- The front bodywork of a toy buggy that also stands up as a robot. It should show lamps, a grille and a fuel filler, with no small pieces that can come off.
- Datum: floor under the rear axle, car form; y rearwards, z up, x from the middle; mm.
- It covers a frame 23 wide, whose top is 34 high at y -127, 39 at -104 and 45 at -82.
- Two lugs on the frame carry it, tops at z 27.5. A 2 mm tapping screw comes up through each at x ±14.5, y -120.7.
- Front tyres: 33.2 dia about (-110.4, 16.6), inner faces at x ±29.7.
- The robot's chest and shoulders lie under its sides: their top edge is at z 33 from y -102 to -90, and they reach 27 to each side.
- The cab's front edge, at y -85, slides over its rear end. Inside that edge there is about 26 to each side and 53 of height, and about 62 of height within 15 of the middle.
- A hand may push on the nose with 23 N.
- Painted; 150,000 a year.

The bonnet is seen from all round and fixed only from below, so I make it one open shell in ABS, which moulds crisply and takes paint. The wall is 1.4 mm.

It is shaped to pull straight up from its core: the sides lean in by at least 2° and the nose by 6.5°. A raised spine along the middle fits under the cab's higher middle. The rear end stops at y -82, so the cab's edge overlaps it in car form.

Lamps, brow and filler are raised by 0.5 to 1.3 mm in the same moulding. The grille is a shallow pocket with louvres whose fronts follow the pull. They are straight and the nose is curved, so each runs down into the next: if they ended 0.8 mm above it, their undersides would stand up to 0.17 mm proud of the pocket's floor over the outer 2.7 mm and catch in the mould. Nothing is glued on, so nothing can come off.

Two bosses hang from the inside down to the lugs at z 27.5, with 1.55 mm pilot holes. They sit about 11 mm behind the nose, close to where a hand pushes, so the shell bends little.

CAD program (CadQuery, mm):

```python
"""Bonnet."""

from math import atan2, cos, hypot, pi, radians, tan
import cadquery as cq

WALL = 1.4
DRAFT, LEAN = 0.6, 2  # on ribs and boxes; at the rim of a sculpted shell
PILOT_D = 1.55
PILOT_L = 6
BOSS_D = 4.2
BONNET_SCREW = (14.5, -120.7, 27.5)
BONNET = [(-136, 15.4, 9, 37.2, 0.94), (-128, 16.8, 10, 39.4, 0.93), (-120, 18.8, 14, 41.8, 0.9), (-108, 21.5, 22, 45, 0.86), (-95, 24, 28, 48.4, 0.82), (-82, 26.1, 32, 51.6, 0.805)]
SPINE = [(-110, 8.6, 38, 45.2, 0.82), (-97, 12, 41, 52.6, 0.77), (-82, 15, 44, 62.4, 0.72)]
FILLER = (0, -99.5)
NOSE_PLAN = [(-40, -129.4), (0, -132.9, 170), (40, -129.4), (40, -60), (-40, -60)]
NOSE_RAKE = 6.5
BONNET_RIM = [(-145, 13), (-129.6, 13), (-127.6, 17), (-125, 28.5, 4), (-117, 32.5), (-100, 35), (-84, 37.3), (-75, 37.3)]


def outline(corners, inset=0, plane="XY", at=0):
    """A wire through corners (u, v) or (u, v, radius), set in all round."""
    points = [cq.Vector(c[0], c[1]) for c in corners]
    way = 1 if sum(a.cross(b).z for a, b in zip(points, points[1:] + points[:1])) > 0 else -1
    stops = []
    for k, corner in enumerate(corners):
        before, after = (points[k] - points[k - 1]).normalized(), (points[(k + 1) % len(points)] - points[k]).normalized()
        turn = atan2(before.cross(after).z, before.dot(after))
        left = cq.Vector(-before.y - after.y, before.x + after.x).normalized()
        tip = points[k] + left * (way * inset / cos(turn / 2))
        if len(corner) == 2:
            stops.append([tip])
            continue
        hand = 1 if turn > 0 else -1
        radius = max(corner[2] - hand * way * inset, 0.15)
        leg = radius * tan(abs(turn) / 2)
        stops.append([tip - before * leg, tip + left * (hand * radius * (1 / cos(turn / 2) - 1)), tip + after * leg])
    path = cq.Workplane(plane).workplane(offset=at).moveTo(stops[0][-1].x, stops[0][-1].y)
    for stop in stops[1:] + stops[:1]:
        path = path.lineTo(stop[0].x, stop[0].y)
        if len(stop) == 3:
            path = path.threePointArc((stop[1].x, stop[1].y), (stop[2].x, stop[2].y))
    return path.close().val()


def both_sides(corners):
    """The whole of a symmetric outline from its half at x >= 0."""
    return corners + [(-c[0], *c[1:]) for c in reversed(corners) if c[0]]


def oblong(u0, u1, v0, v1, *radius):
    return [(u0, v0, *radius), (u1, v0, *radius), (u1, v1, *radius), (u0, v1, *radius)]


def slab(corners, start, end, inset=0, draft=DRAFT, plane="YZ"):
    """An outline drawn out from start to end, narrowing by the draft."""
    taper = abs(end - start) * tan(radians(draft))
    wires = [outline(corners, by, plane, at) for at, by in ((start, inset), (end, inset + taper))]
    return cq.Workplane(obj=cq.Solid.makeLoft(wires, True))


def across(corners, inset=0, reach=60):
    """A side view drawn right across the toy."""
    return slab(corners, -reach, reach, inset, 0)


def upright(corners, start=-20, end=110, inset=0, draft=0):
    """A plan view drawn up along z."""
    return slab(corners, start, end, inset, draft, "XY")


def post(at, d, start, end, draft=DRAFT):
    """A round boss or hole, d across at its end and wider at its start by the draft."""
    height = abs(end - start)
    way = cq.Vector(0, 0, 1 if end > start else -1)
    return cq.Workplane(obj=cq.Solid.makeCone(d / 2 + height * tan(radians(draft)), d / 2, height, cq.Vector(*at, start), way))


def bore(at, d, start, end):
    return cq.Workplane("XY", origin=(*at, start)).circle(d / 2).extrude(end - start)


def pair(*solids):
    """These solids and their images on the other side of the toy."""
    return [*solids, *(solid.mirror("YZ") for solid in solids)]


def arch(y, x0, x1, rim, crown, left, right, rake):
    """A bow at y from rim to crown, which leans in for draft and along y by the rake."""
    middle, half, rise = (x0 + x1) / 2, (x1 - x0) / 2, crown - rim
    lean = min(abs(rise) * tan(radians(LEAN)) / half, 0.3)
    a, b = 2 * left - 1, 2 * right - 1
    poles = [(-1, 0), (lean * a - 1, a), ((lean - 1) * a, 1), ((1 - lean) * b, 1), (1 - lean * b, b), (1, 0)]
    poles = [cq.Vector(middle + half * u, y + abs(rise) * v * tan(radians(rake)), rim + rise * v) for u, v in poles]
    # a chain of parabolas, each from joint to joint, with points closest together near the joints
    joints = [poles[0], *((p + q) * 0.5 for p, q in zip(poles[1:-2], poles[2:-1])), poles[-1]]
    steps = [(1 - cos(pi * i / 8)) / 2 for i in range(8)]
    points, parameters = [], []
    for k, (p, q, r) in enumerate(zip(joints, poles[1:-1], joints[1:])):
        for t in steps:
            points.append(p * (1 - t) ** 2 + q * (2 * t * (1 - t)) + r * t**2)
            parameters.append(k + t)
    points.append(poles[-1])
    parameters.append(float(len(joints) - 1))
    tangents = [(poles[1] - poles[0]) * 2, (poles[-1] - poles[-2]) * 2]
    return cq.Edge.makeSpline(points, tangents=tangents, parameters=parameters, scale=False)


def even(rows, count):
    """Rows at even steps, on curves through the given ones that never overshoot."""
    steps = [hypot(b[0] - a[0], max(abs(b[k] - a[k]) for k in (1, 2, 4))) for a, b in zip(rows, rows[1:])]
    rates = [[(v - u) / h for u, v in zip(a, b)] for a, b, h in zip(rows, rows[1:], steps)]
    slopes = [rates[0], *([2 * p * q / (p + q) if p * q > 0 else 0 for p, q in zip(a, b)] for a, b in zip(rates, rates[1:])), rates[-1]]
    for i in range(count):
        s, k = i * sum(steps) / (count - 1), 0
        while k < len(steps) - 1 and s > steps[k]:
            s, k = s - steps[k], k + 1
        t, h = s / steps[k], steps[k]
        yield [(1 + 2 * t) * (1 - t) ** 2 * a + t * (1 - t) ** 2 * h * p + t * t * (3 - 2 * t) * b + t * t * (t - 1) * h * q for a, b, p, q in zip(rows[k], rows[k + 1], slopes[k], slopes[k + 1])]


def shell(rows, depth=0, shut=(True, True), rake=(LEAN, LEAN)):
    """A smooth body along y, or the body that lies depth under its skin. That runs out past the rim and past an end that isn't shut."""
    rows = [(y, *(x if isinstance(x, tuple) else (-x, x)), rim, crown, *(full if isinstance(full, tuple) else (full, full))) for y, x, rim, crown, full in rows]
    up, inner = (1 if rows[0][4] > rows[0][3] else -1), []
    for k, (y, x0, x1, rim, crown, *full) in enumerate(rows):
        a, b = rows[max(k - 1, 0)], rows[min(k + 1, len(rows) - 1)]
        sink = [depth * min(hypot(1, (b[i] - a[i]) / (b[0] - a[0])), 1.4) for i in (1, 2, 4)]
        inner.append([y, x0 + sink[0], x1 - sink[1], rim - up * depth / 3, crown - up * sink[2], *full])
    for end, near, way, closed in ((0, 1, 1, shut[0]), (-1, -2, -1, shut[1])):
        shift = way * (depth if closed else -depth / 2) / (inner[near][0] - inner[end][0])
        inner[end] = [a + (b - a) * shift for a, b in zip(inner[end], inner[near])]
    count = len(rows) + 3
    rakes = [rake[0] * (1 - k / (count - 1)) ** 2 - rake[1] * (k / (count - 1)) ** 2 for k in range(count)]
    bows = [arch(*row, angle) for row, angle in zip(even(inner, count), rakes)]
    wires = [cq.Wire.assembleEdges([bow, cq.Edge.makeLine(bow.endPoint(), bow.startPoint())]) for bow in bows]
    return cq.Workplane(obj=cq.Solid.makeLoft(wires))


def trim(rim, way, shift=0):
    """All that lies beyond a shell's rim, upwards (way 1) or downwards."""
    line = [(c[0], c[1] - way * shift, *c[2:]) for c in rim]
    return across([*line, (line[-1][0], way * 130), (line[0][0], way * 130)], reach=70)


def band(corners, width, start=-20, end=110, inset=0):
    """A strip that runs round inside a plan outline."""
    return upright(corners, start, end, inset).cut(upright(corners, start - 1, end + 1, inset + width))


def raised(skin, *plans):
    return cq.Workplane().newObject([solid for plan in plans for solid in skin.intersect(plan).solids().vals()])


def nose(depth=0):
    return upright(NOSE_PLAN, 7, 66, depth, NOSE_RAKE)


def bonnet_bodies(depth=0):
    return [shell(BONNET, depth, shut=(False, False)).intersect(nose(depth)), shell(SPINE, depth, shut=(True, False))]


def under_bonnet(shift=0):
    chin = slab([(-25, 22 + shift), (0, 10.6 + shift, 45), (25, 22 + shift), (25, 0), (-25, 0)], 120, 146, 0, 0, "XZ")
    return [trim(BONNET_RIM, -1, shift), chin]


def make_bonnet():
    x, y, z = BONNET_SCREW
    bulge = [(17.4, -87, 1.5), (14.4, -97, 20), (14.2, -109, 14), (16.2, -119, 0.5), (18.6, -114, 4), (22.4, -90, 1.5)]
    lamp = [(19.6, -96, 0.3), (16, -105, 14), (16.6, -115.6, 0.3), (19, -107, 14)]
    brow = both_sides([(0, -119.4), (8.4, -120, 2), (14.4, -125.6), (13.8, -126.5), (8.2, -121.2, 2), (0, -120.6)])
    louvres = [across([(y, z), (y - 0.1, z - 5.6), (y + 2, z - 5.6), (y + 2, z)]) for z in (27, 21.6, 16.2) for y in [-131.9 + (z - 7) * tan(radians(NOSE_RAKE))]]  # each runs down into the next, so that none overhangs the pocket's floor

    body, spine = bonnet_bodies()
    bonnet = body.union(spine)
    bonnet = bonnet.union(raised(shell(BONNET, -0.5), *pair(upright(bulge, 36)), upright(brow, 30), bore((0, -125), 3.6, 30, 60)))
    bonnet = bonnet.union(raised(shell(BONNET, -0.9), *pair(upright(lamp, 36))))
    bonnet = bonnet.union(raised(shell(SPINE, -0.45), band(both_sides([(6.4, -108, 0.6), (12.6, -78)]), 1, 44).intersect(upright(oblong(-20, 20, -110, -86)))))
    bonnet = bonnet.union(raised(shell(SPINE, -1.3), post(FILLER, 8.4, 47, 58, 3).cut(post(FILLER, 6, 59, 46, 3))))

    pocket = upright(oblong(3.8, 11.6, -140, -127.4), 8, 45, draft=-DRAFT).cut(nose(0.55))
    for louvre in louvres:
        pocket = pocket.cut(louvre)
    for tool in [*pair(pocket), *bonnet_bodies(WALL), *under_bonnet()]:
        bonnet = bonnet.cut(tool)

    bonnet = bonnet.union(raised(shell(BONNET, WALL / 2), *pair(post((x, y), BOSS_D, 46, z))))
    for pilot in pair(post((x, y), PILOT_D, z - 1, z + PILOT_L + 3)):
        bonnet = bonnet.cut(pilot)
    return bonnet


result = make_bonnet()
```
